A 7.2 kg battery, 150 mm wide, 230 long and 180 high with square lower edges, is lowered into an indoor robot and must not shift sideways. This part lies under it on a flat steel plate. From the battery's centre, the plate has M5 threads 18 mm to each side at 134 mm ahead and behind; the feet of two separate clips, 60 mm wide, lie on this part there and share those screws. Two columns leave 160 mm between them, cable bushings begin 144 mm ahead, and an M6 cap screw's 10 mm head stands on the centre line 145 mm behind. The robot may stand on a 10 degree slope and bump over sills. Yearly need: 150.

The battery needs a floor and two low side walls, which makes a plain channel: laser-cut from 2 mm S235, bent twice and zinc plated.

- **Width:** 151 mm inside and 155 outside, so it passes between the columns. The walls stand 0.5 mm off the battery on each side, which keeps it from shifting.
- **Slots:** the bends have a 2 mm inner radius, and the battery's square lower edges would ride up on them. Walls set back to clear the bends would leave 2.5 mm of play on each side, and after 0.5 mm the edge would climb all the same. So each bend is cut away for 236 mm, 3 mm past the battery at both ends. The battery stands on 145 mm of flat floor, its lower edges hang free over the slots, and it meets only upright wall.
- **Walls:** 32 mm high along the full length. They guide the battery as it is lowered in. On a 10 degree slope it presses on one with only 7.2 × 9.81 × sin 10° = 12 N. A sill can give more, but each wall keeps 25 mm of bend at both ends: even the battery's whole weight, 71 N at the wall's top, stresses them to 71 × 32 / (2 × 25 × 2² / 6) = 68 N/mm², and S235 yields at 235.
- **Length:** 286 mm, so the floor runs under both clips, and their four M5 screws hold the tray too. It needs no screws of its own.
- **Notch:** a 14 mm round cut in the rear edge leaves 2 mm round the screw head there.

The part in CadQuery (millimetres):

```python
"""Battery tray."""

import cadquery as cq

SIDES = (-1, 1)
CLEAR = {3: 3.4, 4: 4.5, 5: 5.5, 6: 6.6, 8: 9}


def grid(across, along, x=0, y=0):
    """The corners of a rectangle about (x, y); two places if one side is 0."""
    return sorted({(x + i * across / 2, y + k * along / 2) for i in SIDES for k in SIDES})


FORK_SCREW_PITCH = 26
CASTOR_Y = 208
REAR_FORK_SCREWS = grid(0, FORK_SCREW_PITCH, y=CASTOR_Y)
FORK_SCREW_NOTCH = 14
BATTERY = (150, 230, 180)
BATTERY_Y = 50
STRAP_FOOT = 26
TRAY_WALL = 32
STRAP_SCREWS = grid(36, BATTERY[1] + 38, y=BATTERY_Y)
BRACKET_T = 2
BEND_SLOT = (8, BATTERY[1] + 6, 10)  # cut about each lower corner, so that the battery's square edge meets no bend


t, half = BRACKET_T, BATTERY[0] / 2 + 0.5 + BRACKET_T / 2
length = BATTERY[1] + 2 * (STRAP_FOOT + 2)

inside = (
    cq.Workplane("XY", origin=(0, 0, t))
    .box(2 * half - t, length, TRAY_WALL - t, centered=(True, True, False))
    .edges("|Y and <Z")
    .fillet(t)
)
bend_slots = cq.Workplane("XY").pushPoints(grid(2 * half, 0)).box(*BEND_SLOT)

result = (
    cq.Workplane("XY")
    .box(2 * half + t, length, TRAY_WALL, centered=(True, True, False))
    .edges("|Y and <Z")
    .fillet(2 * t)
    .cut(inside)
    .copyWorkplane(cq.Workplane("XY", origin=(0, -BATTERY_Y, t)))
    .pushPoints(STRAP_SCREWS)
    .hole(CLEAR[5], t)
    .pushPoints(REAR_FORK_SCREWS[:1])
    .hole(FORK_SCREW_NOTCH, t)
    .cut(bend_slots)
)
```
